A drive high in a robot's thigh turns the knee through two of these links, working as a parallelogram. Design the link.

- The drive's axis and the knee's are parallel, 220.33 mm apart.
- On both, pins stand 48 mm either side of the axis. At mid-range they lie square to the line of centres, within about 3°. From there the knee turns 62.5° each way.
- Peak knee torque is 250 N m, in both directions.
- Each pin has a shoulder of 10 mm diameter and 7 mm length under a 16 mm head. It runs in a bronze bush 10 × 12 × 6, pressed into the link.
- At full bend the link's centre line passes 19.8 mm from the knee axis. A cable comes out there through a 26 mm bore, which must stay uncovered.

Dry factory air, some knocks. Each robot has four, so 400 a year.

Full bend is the worst case: 250 N m / (2 × 19.8 mm) = 6.3 kN, pulling in one link and pushing in the other.

A flat bar cut from 6.35 mm stainless 304 plate carries this and needs no coating. It leaves 0.65 mm of play along the 7 mm shoulder. The 12 mm holes are reamed for the bushes, and tumbling takes off the cut edges.

The eyes are 20 mm wide, which leaves 8 mm of metal across the hole: 6300 / (8 × 6.35) = 124 MPa. Between them the bar narrows to 11 mm. Its edge then passes 14.3 mm from the knee axis, clear of the bore's 13 mm radius. A bar 20 mm wide all along would cover part of the bore.

Pushed, the waist would buckle sideways at about 9.2 kN. A single link doing the work of both would see 12.6 kN, so the pair is needed.

CAD program (FreeCAD, mm):

```python
"""Knee rod."""

import math
import FreeCAD as App
import Part
from FreeCAD import Vector

THIGH = 360


def sin(a):
    return math.sin(math.radians(a))


def cos(a):
    return math.cos(math.radians(a))


def polar(r, a, at=(0, 0)):
    return Vector(at[0] + r * cos(a), at[1] + r * sin(a), 0)


def belt(*wheels):
    """The face inside a belt laid anticlockwise round wheels (u, v, r); a negative r is a hollow, and 0 a sharp corner."""
    spans = []
    for (u, v, r), (p, q, s) in zip(wheels, wheels[1:] + wheels[:1]):
        out = math.degrees(math.atan2(q - v, p - u) - math.acos((r - s) / math.hypot(p - u, q - v)))
        spans.append((polar(r, out, (u, v)), polar(s, out, (p, q)), out))
    edges = []
    for (u, v, r), (_, start, a), (end, onward, b) in zip(wheels, spans[-1:] + spans[:-1], spans):
        if r:
            sweep = (b - a) % 360 if r > 0 else -((a - b) % 360)
            edges.append(Part.Arc(start, polar(r, a + sweep / 2, (u, v)), end).toShape())
        if (onward - end).Length > 1e-6:
            edges.append(Part.LineSegment(end, onward).toShape())
    return Part.Face(Part.Wire(edges))


KNEE_DRIVE = (12, -140)  # y, z in the thigh
ROD_THICK = 6.35
KNEE_ROD = math.hypot(KNEE_DRIVE[0], THIGH + KNEE_DRIVE[1])

outline = belt((0, 0, 10), (17, -15.5, -10), (KNEE_ROD - 17, -15.5, -10), (KNEE_ROD, 0, 10), (KNEE_ROD - 17, 15.5, -10), (17, 15.5, -10))
rod = outline.extrude(Vector(0, 0, ROD_THICK))
for x in (0, KNEE_ROD):
    rod = rod.cut(Part.makeCylinder(12 / 2, ROD_THICK, Vector(x, 0, 0)))

result = rod
Part.show(result)
```
